- Sheds chips from the front of a slide module, and comes off with a hex key for service.
- Datum: middle of the length, machine bed level.
- End plates' inner faces stand at ±168 mm.
- Two M5 screws, at ±159.5 and height 48, enter brackets flush with the base's side. The end plates stand 2 mm further out.
- The base's side face ends at height 15. A slot in it, from height 7 to 10.4, must stay open for switch brackets. Nuts enter that slot through a notch over the base's last 10 mm at the far end, from height 10 up.
- A carriage plate passes over at height 61.
- No working load.
- 200 a year; form tooling must also serve a longer version.

This is a strip of one section, wanted in more than one length, so 6063-T6 is extruded, sawn and anodised. At 2 mm thick its face comes flush with the end plates.

It stands from height 12 to 60. The lower edge overlaps the base by 3 mm and leaves the switch slot open; the upper edge clears the carriage by 1 mm. At 335.4 mm long it has 0.3 mm at each end, so it doesn't jam between the plates once its two screws are out. Their holes are 5.5 mm.

The far lower corner is rounded to 10 mm, the length of the notch behind it, so switch nuts go in with the cover in place. Four grooves, 0.5 mm deep at 2 mm pitch, run along the face and come free with the die.

The model, in build123d:

```python
"""Front cover, lying on its back: x = 0 is the middle of its length, y = 0 its lower edge, at height 12, and z points out to the front."""

from build123d import *

LENGTH = 344
PLATE_T = 4
CLEAR = {2.5: 2.9, 3: 3.4, 4: 4.5, 5: 5.5, 6: 6.6}
BASE_L = LENGTH - 2 * PLATE_T
LEDGE_Z = 7
SIDE_GROOVE = 5
PROFILE_R = 0.4
CHEEK_TAB_Z = 48
COVER_M = 5
COVER_SCREW_X = 12.5
SIDE_T, SIDE_H, SIDE_L, SIDE_EDGE_R, SIDE_CORNER_R = 2, 48, BASE_L - 0.6, 0.8, 10
SIDE_Z = LEDGE_Z + SIDE_GROOVE
FLUTES, FLUTE_PITCH, FLUTE_Z, FLUTE_R, FLUTE_DEPTH = 4, 2, 37, 0.7, 0.5
COVER_XS = (COVER_SCREW_X, LENGTH - COVER_SCREW_X)
SIDE_POINTS = [(x - LENGTH / 2, CHEEK_TAB_Z - SIDE_Z) for x in COVER_XS]


def side_section():
    """The extruded strip: its height along x, its fluted face up."""
    with BuildSketch() as section:
        Rectangle(SIDE_H, SIDE_T, align=Align.MIN)
        fillet(section.vertices().group_by(Axis.X)[-1], SIDE_EDGE_R)
        fillet(section.vertices().group_by(Axis.X)[0], PROFILE_R)
        with Locations((FLUTE_Z - SIDE_Z, SIDE_T + FLUTE_R - FLUTE_DEPTH)):
            with GridLocations(FLUTE_PITCH, 0, FLUTES, 1):
                Circle(FLUTE_R, mode=Mode.SUBTRACT)
    return section.sketch


section = side_section()
with BuildPart() as cover:
    extrude(Plane.YZ * section, SIDE_L / 2, both=True)
    with BuildSketch():
        with Locations((SIDE_L / 2, 0)):
            Rectangle(2 * SIDE_CORNER_R, 2 * SIDE_CORNER_R)
        with Locations((SIDE_L / 2 - SIDE_CORNER_R, SIDE_CORNER_R)):
            Circle(SIDE_CORNER_R, mode=Mode.SUBTRACT)
    extrude(amount=SIDE_T, mode=Mode.SUBTRACT)
    with Locations(*SIDE_POINTS):
        Hole(CLEAR[COVER_M] / 2)

result = cover.part
```
